- Stiffens the floor and tail of a dry underwater hull, one at each side of the centreline; 80 a year.
- Datum: the floor's inner face at the rear bulkhead. Floor and tail's inner faces meet by a 45° corner, which takes 26.3 mm off each; the tail's stands 177.65 mm behind the bulkhead. The deck slopes in by 45° from about 152 mm up.
- The hatch's frame hangs under the deck. It reaches 131 mm behind the bulkhead, and its underside is 174 mm up.
- A hose fitting's pad, 76 mm wide, sits in the middle of the tail. The hose pulls outward with up to 1,000 N.
- A motor of 66 mm diameter lies across above the floor, its axis 70 mm behind the bulkhead and 86.65 mm up; brush caps reach 37 mm behind that axis.
- Sea presses floor and tail inward with 3 bar; each stiffener takes a strip about 122 mm wide.
- Leaked water must pass.

The motor occupies the space where a full-depth web would go, so the stiffener becomes an L: a foot under the motor and an upright behind it.

The foot is 42 mm high, which leaves 11.6 mm under the motor. The upright is 52.6 mm deep and clears the brush caps by 18 mm. A 25 mm radius joins them. The upright's top ends 182 mm up, cut square to the deck's slope, and clears the hatch's frame by 7 mm.

The sea governs. It loads the upright with 0.3 × 122 = 37 N/mm over 182 mm, or 151 N m as a simple beam. A section of 6.35 × 52.6 mm then sees 52 MPa. Half the hose's pull acts the other way on the upright and would give 8 MPa alone.

The foot is shallower and sees more. The same 37 N/mm over 177.65 mm makes 144 N m, and a section of 6.35 × 42 mm then sees 77 MPa. That is about half the yield of 5052-H32, some 160 MPa, which holds at the foot's free edge, as it lies clear of the welds' heat. At the welded edge heat leaves a yield of only some 65 MPa, but there the floor works as a flange. Counting just 60 mm of its width, the neutral axis lies 7 mm above the floor's inner face, and bending puts about 7 MPa on the weld.

It is cut from 6.35 mm 5052 plate, like the skin it is welded to, and its edge follows floor, slopes and tail. Placed just outboard of the hose's pad, the pair takes the pull close to its source. A half-round notch of 20 mm across lets water through.

CAD program (FreeCAD, mm):

```python
"""Keelson."""

import math
import FreeCAD as App
import Part
from FreeCAD import Vector

T6 = 6.35
SKIN, SKIN_R = T6, 10
FLOOR_Z = 82
DECK_Z = 288
TAIL_Y = 344
TOP_CHAMFER = 45
LOW_CHAMFER = 30
SPONSON_Y = 160
LIMBER_D = 20
KEELSON_FOOT = 42
KEELSON_BACK = 285
KEELSON_TOP = 270


def outline(points, thickness):
    """A polygon; a third number rounds that corner."""
    corners = [Vector(p[0], p[1], 0) for p in points]
    plate = Part.Face(Part.makePolygon(corners + corners[:1])).extrude(Vector(0, 0, thickness))
    for x, y, radius in (p for p in points if len(p) == 3):
        middle = Vector(x, y, thickness / 2)
        plate = plate.makeFillet(radius, [e for e in plate.Edges if e.CenterOfMass.distanceToPoint(middle) < 1e-3])
    return plate


def keelson(t):
    """Stiffens the floor under a rear motor, and the tail against the sea and the hose's pull.
    Here x runs aft and y up, from the hull's own origin; the brief's datum lies at (160, 88.35)"""
    floor, tail, inset = FLOOR_Z + SKIN, TAIL_Y - SKIN, SKIN * math.tan(math.radians(22.5))
    low, high, foot, r = FLOOR_Z + LOW_CHAMFER + inset, DECK_Z - TOP_CHAMFER - inset, FLOOR_Z + SKIN + KEELSON_FOOT, SKIN_R + 1
    tip = tail - (KEELSON_TOP - high)
    plate = outline([(SPONSON_Y, floor), (tail - (low - floor), floor, r), (tail, low, r), (tail, high, r), (tip, KEELSON_TOP), (KEELSON_BACK, KEELSON_TOP - (tip - KEELSON_BACK), r), (KEELSON_BACK, foot, 25), (SPONSON_Y, foot)], t)
    limber = Part.makeCylinder(LIMBER_D / 2, t + 2, Vector(SPONSON_Y + LIMBER_D, floor, -1))
    return plate.cut(limber)


t = SKIN

result = keelson(t)
Part.show(result)
```
